In a pipette's counter this ring shows single microlitres, turning once for each 10 µL with a 6 mm hexagonal spindle that also slides 18 mm through it. It turns on a fixed post about 9.6 mm across; measured up from the hub of the ring below, the post ends at 4.8 mm, and a fixed click spring lies flat at 8.5 mm, with two opposite noses 2 mm wide, 4.9 mm from the axis, that reach down to 7.0 mm when free and give 1.15 N/mm each. Once a turn it must move an 8-tooth, 0.7 module pinion by two teeth and otherwise lock it; the pinion's axis is 9.8 mm away, all its teeth reach up to 1.2 mm and every second one to 2.2 mm. Room is 15.4 mm across up to 2.1 mm and 16.4 mm above, steam reaches 121 °C, and the yearly number is 20,000.

The gaps to post and spindle are under 0.1 mm a side, so the plastic must mould true and keep its size in steam. PPSU shrinks little and evenly and withstands 121 °C.

The lower part runs on the post with 0.06 mm of play a side. Above the post, a 3 mm high hexagon with 0.08 mm of play a side lets the spindle turn the ring and still slide.

Ten notches in the top face, 0.4 mm deep, give one click for each microlitre. The face lifts the noses 0.8 mm and the notches 0.4 mm. A raised rim round the face ends 0.3 mm under the click spring, so the ring can't climb out of mesh.

Below the drum, two teeth move the pinion once a turn. For the rest of the turn its long teeth ride on a 0.9 mm thick rim and can't rotate; a gap in that rim lets one pass during the carry. The 15.8 mm drum has 20 ticks, and still needs numerals.

The part in CadQuery (millimetres):

```python
"""Units ring. z = 0 is the drum's underside, 2.4 mm above the hub of the ring below."""

from math import acos, cos, pi, radians, sin, tan
import cadquery as cq

DRAFT = 0.6
HEX_AF = 6
COUNTER_Z = 125.4
RING_PITCH = 7.3
DRUM_R = 7.9
UNITS_H = 5.4
CARRY_H = 2.3
LOCK_RIM_H = 0.9
UNITS_Z = COUNTER_Z + 2 * RING_PITCH
POST_R, POST_TOP, RING_PLAY = 4.95, UNITS_Z + 2.4, 0.06
COUNTER_MODULE = 0.7
RING_TEETH = 20
RING_TIP = 7.5
CLICK_TOP = 146.3
CLICK_T = 0.15
CLICK_Y = 4.9
CLICK_Z = CLICK_TOP - CLICK_T
DETENT_R, DETENT_H = 1.8, 0.4


def turned(*points):
    """A solid of revolution through (radius, height) points."""
    return cq.Workplane("XZ").polyline(points).close().revolve(360, (0, 0, 0), (0, 1, 0))


def gear(module, teeth, tip, only, height):
    """Involute teeth, the first half a pitch from +x, each thinned by a tenth of the module."""
    pitch_r, pressure = module * teeth / 2, radians(20)
    base, root = pitch_r * cos(pressure), pitch_r - 1.25 * module

    def flank(r, side=1):
        roll = acos(min(1, base / r))
        angle = (pi / 2 - 0.1) / teeth + tan(pressure) - pressure - tan(roll) + roll
        return r * cos(angle), side * r * sin(angle)

    middle = (base + tip) / 2
    tooth = (
        cq.Workplane("XY")
        .moveTo(0, 0)
        .lineTo(*flank(base))
        .threePointArc(flank(middle), flank(tip))
        .lineTo(*flank(tip, -1))
        .threePointArc(flank(middle, -1), flank(base, -1))
        .close()
        .extrude(height)
    )
    wheel = cq.Workplane("XY").circle(root).extrude(height)
    for k in only:
        wheel = wheel.union(tooth.rotate((0, 0, 0), (0, 0, 1), 360 * (k + 0.5) / teeth))
    return wheel


def post(z0, z1, play=0):
    """The drafted post that the rings turn on, between two heights above its foot."""
    return turned((0, z0), *[(POST_R + play - z * tan(radians(DRAFT)), z) for z in (z0, z1)], (0, z1))


# A drum on z = 0. Below it a locking rim and two carry teeth.
half_tooth = 180 / RING_TEETH
ring = turned((0, 0), (DRUM_R, 0), (DRUM_R - 0.07, UNITS_H), (0, UNITS_H))
ticks = (
    cq.Workplane("XY", origin=(0, 0, UNITS_H - 1.5))
    .polarArray(DRUM_R, 0, 360, 20)
    .rect(0.5, 0.3)
    .extrude(1.5)
)
ring = ring.cut(ticks)

gap = (
    cq.Workplane("XY")
    .center(RING_TIP, 0)
    .rect(4, 2.1)
    .extrude(-LOCK_RIM_H)
    .rotate((0, 0, 0), (0, 0, 1), 180 + 2 * half_tooth)
)
lock_rim = cq.Workplane("XY").circle(RING_TIP - 0.03).extrude(-LOCK_RIM_H).cut(gap)
pair = gear(COUNTER_MODULE, RING_TEETH, RING_TIP, (10, 11), -CARRY_H)
ring = ring.union(lock_rim.union(pair))
ring = ring.cut(post(0, POST_TOP - COUNTER_Z, RING_PLAY).translate((0, 0, -2 * RING_PITCH)))

# a rim under the click spring keeps it from lifting out of mesh
click_rim = (
    cq.Workplane("XY", origin=(0, 0, UNITS_H))
    .circle(7.55)
    .circle(6.55)
    .extrude(CLICK_Z - UNITS_Z - UNITS_H - 0.3)
)
ring = ring.union(click_rim)

# the spindle slides in it
spindle = cq.Workplane("XY").polygon(6, (HEX_AF + 0.16) / cos(pi / 6)).extrude(UNITS_H)
ring = ring.cut(spindle)

# a notch for each uL
notch = (
    cq.Workplane("YZ", origin=(CLICK_Y - 1.2, 0, UNITS_H + DETENT_R - DETENT_H))
    .circle(DETENT_R)
    .extrude(2.4)
)
for k in range(10):
    ring = ring.cut(notch.rotate((0, 0, 0), (0, 0, 1), 36 * k))

result = ring
```
